- The outer skin of a chair's backrest, in a bathroom.
- Datum: centre of the board's rear face.
- Board: 360 x 234 mm, 12 mm thick, corner radius 11 mm.
- Foam: glued on the front, same outline, 12 mm thick, its front edge rounded at 8 mm.
- Fixing: four M6 screws enter the board from behind, at 153 mm to each side and 88 mm up and down, through flat steel lugs that pull against the rear.
- A separate flat lining closes the middle of the rear face.
- Wear: a leaning back, splashes, daily wiping. Water must not reach foam or wood.
- One per chair, 20 a year.

Water is the main enemy, so the skin is leathercloth, a fabric with a waterproof polyurethane coating. It is 1 mm thick and stretched over a former, so that it follows the foam's rounded edge without a seam across the front.

The cloth runs down round the board's edge and turns under it. Stopping at the edge would leave a joint just where water runs down. Measured from the outside, the turned rim is 18 mm wide. It leaves an opening of 326 x 200 mm, and the lining fills this. The two only meet edge to edge, with no overlap to weld, and water would creep through the bare joint into the plywood. So once both are glued to the board, a polyurethane seam tape, 12 mm wide and 0.1 mm thick, is welded over the joint all round, in four straight strips that cross at the corners; at 6 mm to each side it stays clear of the screw holes.

The screws then pass 10 mm inside the opening's side edges and 12 mm inside its upper and lower ones, through the lining and not through the stretched rim. A lining of the same 1 mm keeps the rear level, and the lugs bear flat: they lie across the tape, but it is at most 0.2 mm thick where it crosses, and the cloth takes that up. Outside, the backrest measures 362 x 236 mm.

The model, in build123d:

```python
"""Back cover, lying on its back: z points toward the sitter and y up the backrest."""

from build123d import *

BOARD_T, COVER_T, TURN_UNDER = 12, 1, 18  # the cover is turned under the board, and meets a lining there under a welded seam tape
BACK_W = 362
BACK_H = 236
BACK_R = 12
BACK_FOAM = 12
BACK_EDGE = 8


def back_outline(inset):
    with BuildSketch() as sketch:
        RectangleRounded(BACK_W - 2 * inset, BACK_H - 2 * inset, max(BACK_R - inset, 4))
    return sketch.sketch


BACK = (back_outline, BACK_FOAM, BACK_EDGE)


def cushion(outline, height, edge):
    with BuildPart() as part:
        extrude(outline, amount=height, dir=(0, 0, 1))
        fillet(part.faces().sort_by(Axis.Z)[-1].edges(), edge)
    return part.part


def stuffing(outline, thickness, edge):
    return cushion(outline(COVER_T), BOARD_T + thickness, edge)


def cover(outline, thickness, edge):
    """Drawn over the foam, down round the board's edge and under it."""
    with BuildPart() as part:
        with Locations((0, 0, -COVER_T)):
            add(cushion(outline(0), BOARD_T + thickness + 2 * COVER_T, edge + COVER_T))
        add(stuffing(outline, thickness, edge), mode=Mode.SUBTRACT)
        extrude(outline(TURN_UNDER), amount=COVER_T, dir=(0, 0, -1), mode=Mode.SUBTRACT)
    return part.part


result = cover(*BACK)
```
